- The pivot on which a grapple's rotator swings sideways in a forked link; it also clamps the friction brake of that swing.
- Datum: the middle of the rotator's iron lug, 66 mm wide with a 30 mm bore. A brake lining is sunk 2 mm into each side, which leaves the bore 62 mm long.
- Behind: the rear leg from 37 to 58 mm, bore 30 mm, then a 12 mm flange screwed to it and an 8 mm boss, which hold the pin from turning.
- In front: the other leg from 37.5 to 58 mm, bore 40 mm; in it a sliding sleeve, bore 30 mm, out to 74 mm; disc springs, bore 30.5 mm, to 82 mm; a 6 mm thrust washer, bore 21 mm, with a recess 30.4 mm wide and 2 mm deep toward the springs.
- Loads: 22 kN across the lug, 8 kN along the pin from the springs.
- The brake must be adjustable as it wears by 2 mm.
- Mud and rain; 300 a year.

Two duties shape this pin: a smooth journal for the lug and a thread for the brake.

The lug's 22 kN is shared by two legs, each 32 mm from the quarter point of the lug's bore. That gives 352 N·m and 135 MPa in the 29.85 mm shank. Strength would allow a plainer steel. The iron lug rubs on the pin, though, so it is 42CrMo4, turned and then ground.

The shank runs from 80 mm behind the datum, where it is welded warm into the flange and boss, to 81 mm in front. Its full diameter ends at 78 mm, so it guides the sleeve and half of the spring pack. An M20 thread, 35 mm long, follows; 8 kN puts only 33 MPa in it.

The shoulder ends 1 mm short of the washer, whose recess can pass 2 mm over it. The nut can thus follow 3 mm of wear, more than the brake needs.

CAD program (OpenSCAD, mm):

```openscad
// Brake pin.

$fn = 96;

PIN_PLAY = 0.15;
FORK_OUT = 58;
FLAG_T = 8;
BRAKE_PIN_D = 30;
BRAKE_SHANK = 81;
BRAKE_THREAD = 35;
BRAKE_FLANGE_T = 12;

// Revolves corners [diameter, z] about the z axis.
module turn(corners) {
    rotate_extrude()
        polygon([for (c = corners) [c[0] / 2, c[1]]]);
}

// A pin that ends in a thread.
module threaded_pin(d, start, shoulder, thread, pitch, length) {
    end = shoulder + length;
    lead = 0.75 * pitch;
    turn([
        [0, start],
        [d - 2, start],
        [d, start + 1],
        [d, shoulder - 3],
        [d - 2, shoulder],
        [thread, shoulder],
        [thread, end - lead],
        [thread - 2 * lead, end],
        [0, end]
    ]);
}

threaded_pin(
    d = BRAKE_PIN_D - PIN_PLAY,
    start = -FORK_OUT - BRAKE_FLANGE_T - FLAG_T - 2,
    shoulder = BRAKE_SHANK,
    thread = 20,
    pitch = 2.5,
    length = BRAKE_THREAD
);
```
